- Closes the rear of a servo motor over its encoder and carries the encoder's socket.
- Datum: shaft axis and the joint face on the motor housing; depths run rearward, x left seen from the shaft, y up.
- Housing: spigot 39.8 × 4 with a 1.5 mm O-ring at depth 1.8, groove floor 37.7; M2.5 threads at (−10.8, 26.6) and each quarter turn.
- Inside: circuit board 38.4 across; its leads reach depth 16.3.
- Socket: base 22 × 10, seated at y 31.7, centred at x 12.5, depth 6.5; face gasket round a 9 × 5 lead passage; 2.2 mm tapping screws at x 20.7, depth 3.9 and x 4.3, depth 9.1.
- Room: 19 mm deep, within a 60 mm square except at the socket.
- Past the cover, hex keys reach from the rear to four M5 mounting screws on a 70 mm circle at 45°, and to M3 tie screws at (−16.5, 26) and each quarter turn.
- IP67, about 95 °C, 50,000 a year.

The cover has to seal twice, on a round spigot and under a socket that faces sideways. I mould it in PBT-GF30 V0, which suits the heat and the live parts inside.

A cup with 1.8 mm walls covers the board and ends 19 mm behind the joint. Its mouth is 40 mm across and almost parallel where the O-ring runs, which gives about 24% squeeze; a short flare leads the ring in. Beyond that the wall has 1° draft.

Four lobes reach out to the screws, with 3.5 mm of plastic under each head. They are hollowed from the joint side, since solid lobes would sink and warp the sealing bore.

A boss rises to the socket's seat. One slide forms that flat, the 9 × 5 mm duct into the cup and two 1.85 mm pilot holes, because the duct and holes can't be drawn along the main pull and the flat has no draft.

The model, in CadQuery:

```python
"""Encoder cover. z runs rearward from the motor's front flange face (a "station" is such a z); the joint face is z = 91."""

from math import radians, tan
import cadquery as cq

CLEAR = {2: 2.2, 2.2: 2.4, 2.5: 2.7, 3: 3.4, 5: 5.5}
PLASTIC_PILOT = 1.85
FRAME = 60
FLANGE_EDGE = 0.8
DRAFT = 0.6
MOULD_DRAFT = 1
RELIEF = 20
EDGE_R = 1.8
SEAM_2 = 91
LENGTH = 110
TIE_AT, TIE_SEAT = (-16.5, 26), 60
CHANNEL_R = 2.9
COVER_SCREW_AT = (-10.8, 26.6)
REAR_SPIGOT_D = 40
COVER_WALL, COVER_SEAT, COVER_SHOULDER, COVER_END_R = 1.8, 94.5, 101, 3
SCREW_POCKET = (-7.6, 23.5)
COVER_BEVEL = [(-20.6, 22), (-21.8, 18.4, 2), (-27.4, 16.2, 4), (-30.5, 11.5), (-30.5, 22)]
COVER_BOSS = [(1.5, 22), (17, 22), (19, 25.1), (23.5, 26.7), (23.5, 34), (1.5, 34)]
COVER_BOSS_L = 12
COVER_POCKET = [(13.9, 27.2), (-5.8, 27.2), (-5.8, 8), (21.8, 8), (21.2, 17.5), (17, 20.5)]
DUCT = (9, 5)
ENCODER_PAD = cq.Plane((12.5, 31.7, 97.5), (-1, 0, 0), (0, 1, 0))
ENCODER_BASE = (22, 10, 2.1)
ENCODER_SCREWS = [(-8.2, -2.6), (8.2, 2.6)]


def fourfold(*points):
    """The points, and the same again after each quarter turn."""
    turns = [(1, 0), (0, 1), (-1, 0), (0, -1)]
    return [(x * c - y * s, x * s + y * c, *rest) for c, s in turns for x, y, *rest in points]


def slope(length, angle):
    return length * tan(radians(angle))


def outline(corners):
    """A closed outline through (x, y) or (x, y, corner radius)."""
    points = [c[:2] for c in corners]
    sketch = cq.Sketch().polygon([*points, points[0]])
    for x, y, *radius in corners:
        if radius:
            sketch.vertices(cq.NearestToPointSelector((x, y, 0))).fillet(radius[0]).reset()
    return sketch


def turned(corners):
    """(radius, z) corners, revolved about z."""
    return cq.Workplane("XZ").placeSketch(outline(corners)).revolve(360, (0, 0, 0), (0, 1, 0))


def drafted(sketch, z, amount, angle=MOULD_DRAFT):
    """An extrusion whose walls lean in by the draft angle."""
    return cq.Workplane("XY", origin=(0, 0, z)).placeSketch(sketch).extrude(amount, taper=angle)


def inset(station):
    """How far the draft has drawn the skin in at a station."""
    return slope(station - FLANGE_EDGE, DRAFT)


def channel_section(station):
    """The motor's square outline at a station: corners cut back for the mounting screws, and a channel for the head of each tie screw."""
    i, j = inset(station), inset(station) - inset(TIE_SEAT)
    h, r = FRAME / 2 - i, RELIEF - i
    x, y = TIE_AT[0] + CHANNEL_R + j, TIE_AT[1] - CHANNEL_R - j
    quarter = [(x, h, EDGE_R - i), (x, y, CHANNEL_R + j), (2 - RELIEF, y, 3), (-1 - RELIEF, r, 3), (-h, r, EDGE_R - i)]
    return outline(fourfold(*quarter))


COVER_HOLES = fourfold(COVER_SCREW_AT)


def cover_skin():
    skin = drafted(channel_section(SEAM_2), SEAM_2, COVER_SHOULDER - SEAM_2, DRAFT)
    # Pockets for the screw heads, and the bevel at the other end of each lobe
    x, y = SCREW_POCKET
    for corners in ([(x, 32), (x, y, 2.8), (-17, y), (-17, 32)], COVER_BEVEL):
        cutter = drafted(outline(corners), COVER_SEAT, 8, -MOULD_DRAFT)
        for angle in (0, 90, 180, 270):
            skin = skin.cut(cutter.rotate((0, 0, 0), (0, 0, 1), angle))
    # Cup over the encoder
    r = REAR_SPIGOT_D / 2 + COVER_WALL
    skin = skin.union(turned([(0, COVER_SEAT), (r, COVER_SEAT),
                              (r - slope(LENGTH - COVER_SEAT, MOULD_DRAFT), LENGTH, COVER_END_R), (0, LENGTH)]))
    # Boss for the encoder socket
    skin = skin.union(drafted(outline([(*p, 1) for p in COVER_BOSS]), SEAM_2, COVER_BOSS_L, DRAFT))
    return skin.cut(cq.Workplane(ENCODER_PAD).rect(FRAME, FRAME).extrude(10))


def cover_room():
    """What the core forms: the encoder's room with the O-ring's seat, and the pockets in the lobes."""
    r, end = REAR_SPIGOT_D / 2, LENGTH - COVER_WALL
    room = turned([(0, SEAM_2), (r + 0.3, SEAM_2), (r, SEAM_2 + 0.6), (r - 0.03, COVER_SEAT),
                   (r - slope(end - COVER_SEAT, MOULD_DRAFT), end, COVER_END_R - COVER_WALL), (0, end)])
    depth = COVER_SHOULDER - COVER_WALL - SEAM_2
    pocket = outline(COVER_POCKET).circle(r + COVER_WALL, mode="s")
    # The lobe with the encoder socket keeps material around the duct and under the pad
    x, y = ENCODER_PAD.origin.x, ENCODER_PAD.origin.y
    socket_pocket = (
        pocket.copy()
        .push([(x, y - 11)]).rect(DUCT[0] + 2.6, 22, mode="s").reset()
        .push([(x, y - 6.1 / 2)]).rect(ENCODER_BASE[0] - 1.6, 6.1, mode="s").reset()
        .vertices().fillet(0.6).reset()
    )
    room = room.union(drafted(socket_pocket, SEAM_2, depth))
    plain = drafted(pocket.vertices().fillet(0.6).reset(), SEAM_2, depth)
    for angle in (90, 180, 270):
        room = room.union(plain.rotate((0, 0, 0), (0, 0, 1), angle))
    return room


def cover_duct():
    """What the slide forms: the duct for the leads and two screw holes."""
    down = cq.Plane(ENCODER_PAD.origin, (1, 0, 0), (0, -1, 0))
    section = cq.Sketch().rect(*DUCT).vertices().fillet(1).reset()
    duct = cq.Workplane(down).placeSketch(section).extrude(22, taper=DRAFT)
    return duct.union(cq.Workplane(ENCODER_PAD).pushPoints(ENCODER_SCREWS).circle(PLASTIC_PILOT / 2).extrude(-5))


def cover_holes():
    return (
        cq.Workplane("XY", origin=(0, 0, SEAM_2))
        .pushPoints(COVER_HOLES)
        .circle((CLEAR[2.5] + 0.1) / 2)
        .extrude(COVER_SEAT - SEAM_2, taper=MOULD_DRAFT)
    )


result = cover_skin().cut(cover_room()).cut(cover_duct()).cut(cover_holes())
```
